Design the side plate of a positioner's tilting head. It joins the pivot boss to the deck that carries the table.

Coordinates (out towards the table, up), from the tilt axis:
- The deck's back is at out = 90, from up = -490 to 410.
- The boss passes through with a 140 mm end.
- Cross walls meet the inner face at up = -464, -121 and 121; the deepest runs back to out = -35.
- The pivot brings in up to 200 kN.
- Two 18 mm inductive switches on the arm watch the right-hand plate's outer face. At one end of the swing the first stands at (7, 338), at the other end the second stands at (-111, -324). The plate's edge must just reach each switch there, and leave both bare in between.

Sixty a year, for a painted weldment.

The plate has two jobs: it carries the pivot, and its edges trip the switches.

For the load I take 20 mm S355. The boss then presses on the hole with 200,000 / (140 x 20) = 71 MPa. The front edge is welded to the deck over 890 mm, and all the cross walls land on the plate. The hole is 141, so the boss can be lined up before welding.

The switches set the other edges. The rear edge lies at out = -110, where the second switch ends its swing. It also leaves 39.5 of metal behind the hole. A square upper corner would reach the first switch about 20° too soon, so the edge slopes from (-110, 110) to (40, 400) and meets that switch at the end of the swing.

Plasma cutting gives the whole outline and the hole. One shape serves both sides.

The part in OpenSCAD (millimetres):

```openscad
// Cheek.

$fn = 192;

HEAD_BOSS_D = 150;
BOSS_STEP = 5;  // a boss stands with a shoulder on its plate
BOSS_PLAY = 0.5;
DECK_N = 110;
DECK_T = 20;
DECK_HALF = 490;
DECK_BACK = DECK_N - DECK_T;
CHEEK_T = 20;
CHEEK_BACK = -110;
CHEEK = [
    [DECK_BACK, -DECK_HALF],
    [DECK_BACK, 400],
    [40, 400],
    [CHEEK_BACK, 110],
    [CHEEK_BACK, -DECK_HALF]
];

module plate() {
    linear_extrude(height = CHEEK_T)
        difference() {
            polygon(CHEEK);
            circle(r = HEAD_BOSS_D / 2 - BOSS_STEP + BOSS_PLAY);
        }
}

plate();
```
